On a pneumatic glove, cloth along the back of each finger acts as hinge and tension member under a row of bellows. This part covers the index finger's middle joint.

- Datum: the finger's centre line at the lower seam, y toward the fingertip, the middle finger on the -x side.
- Lower seam from x = -14 to 17.3; upper seam at y = 36, from -12.5 to 12.5. Both join cloth crowned to R40.
- The middle finger's cloth lies alongside up to y = 13, on a line from x = -14 to -15.3.
- It folds 90° at y = 15, and must not stretch under 20 N along the finger.
- Steel feet, 6 mm wide and 0.8 mm thick, lie on it below y = 3 and above y = 27, flush with its face, under patches sewn to it.
- Worn on skin, with sweat.
- 20,000 a year.

The cloth has to fold like a hinge yet hold its length. Neoprene faced with knit folds, but doesn't hold. At the narrow upper seam 20 N spread over 25 x 2 mm is 0.4 MPa; at a modulus of roughly 1 to 2 MPa that cloth stretches by 20 to 40%, which is 5 to 10 mm over the 24 mm between the steel feet. So the panel's outer face is woven polyester, with the warp along the finger from seam to seam; only the inner face is knit. The same 20 N is 0.8 N per millimetre of width, and at a stiffness of roughly 80 N/mm the weave gives only about 1%, or 0.2 mm between the feet. The foam and the inner knit still bend.

Two millimetres also gives the steel feet a bed. They press in 0.8 mm, finish flush, and leave 1.2 mm of cloth between steel and finger.

The outline is die cut. On the middle finger's side the edge follows the neighbour's cloth, with 0.1 mm left between them for glue at half the cloth's thickness, up to y = 13. The square-cut edges lean together in the valley between the fingers: as drawn, the outer corners overlap by 0.3 to 0.4 mm, which the soft foam takes up, and the inner ones stand 0.5 to 0.6 mm apart, for the glue to fill. From there it tapers to the plain 25 mm width, reached at y = 33. The free side tapers in one straight line to the same width at y = 32. No step is left where the fingers part.

After cutting, the panel is heat-set to the R40 crown, so it meets both seams without a pucker.

The part in CadQuery (millimetres):

```python
"""Index finger panel. The origin lies on the finger's centre line, 63 before the lower seam: the panel runs from y = 63 to y = 99, and its outside touches z = 0."""

import cadquery as cq

CLOTH = 2  # neoprene, faced outside with woven polyester, warp along y, and inside with knit
CROWN_R = 40  # the cloth is crowned across each finger
FAN = (18.3, 12, 19)  # to the next finger: cupping, splay, and how far down the two axes meet
CHAIN_START = -5
CLIPS = (24, 30, 20)
FINGER_W = 25
HEM = 4
SEAM_GAP = 0.05  # for the glue between two panels, which are then blind-stitched
SEAM_BACK = 7  # a cross seam lies under a clip, this far before the next bellows
FLARE = ((96, 0.14), (95, 0.15))  # left, right: where the edge starts to widen, and its slope
BELLOWS_L, TIP_BELLOWS_L = 16, 20


def clip_starts():
    """Where the three clips and the tip tab start along a digit."""
    a, b, c = CLIPS
    return [0, a + BELLOWS_L, a + b + 2 * BELLOWS_L, a + b + c + 2 * BELLOWS_L + TIP_BELLOWS_L]


def bellows_starts():
    return [start + size for start, size in zip(clip_starts(), CLIPS)]


def cross_seams():
    return [start - SEAM_BACK for start in bellows_starts()[1:]]


def crown_face(radius, start, end, thickness=CLOTH):
    """Middle layer of a cloth that is crowned about y; its outside touches z = 0."""
    return (
        cq.Workplane("XZ", origin=(0, start, -radius))
        .circle(radius - thickness / 2)
        .extrude(start - end)
        .faces("%CYLINDER")
        .val()
    )


def finger_face(start, end):
    """A finger's cloth between two cross seams, trimmed to the seam that it shares with its neighbour."""
    top = end + 1
    (left_from, left_slope), (right_from, right_slope) = FLARE
    half, bottom = FINGER_W / 2, -HEM - 1
    cup, splay, meet = FAN
    seam = (
        cq.Location((0, -CHAIN_START - meet, -CROWN_R))
        * cq.Location((0, 0, 0), (0, 1, 0), -cup / 2)
        * cq.Location((0, 0, 0), (0, 0, 1), splay / 2)
    )
    neighbour = (
        cq.Workplane("XY")
        .box(100, 400, 400, centered=(False, True, True))
        .translate((SEAM_GAP - 100, 0, 0))
        .val()
        .moved(seam)
    )
    pattern = (
        cq.Workplane("XY")
        .workplane(offset=1)
        .polyline([
            (half + right_slope * (right_from - bottom), bottom),
            (half, right_from),
            (half, top),
            (-half, top),
            (-half, left_from),
            (-half - left_slope * (left_from - bottom), bottom),
        ])
        .close()
        .extrude(-CROWN_R)
        .cut(cq.Workplane(obj=neighbour))
    )
    return crown_face(CROWN_R, start, end).intersect(pattern.val()).Faces()[0]


face = finger_face(*cross_seams())
thickness = CLOTH

outer = face.thicken(thickness / 2)
inner = face.thicken(-thickness / 2)

result = cq.Workplane(obj=outer).union(cq.Workplane(obj=inner))
```
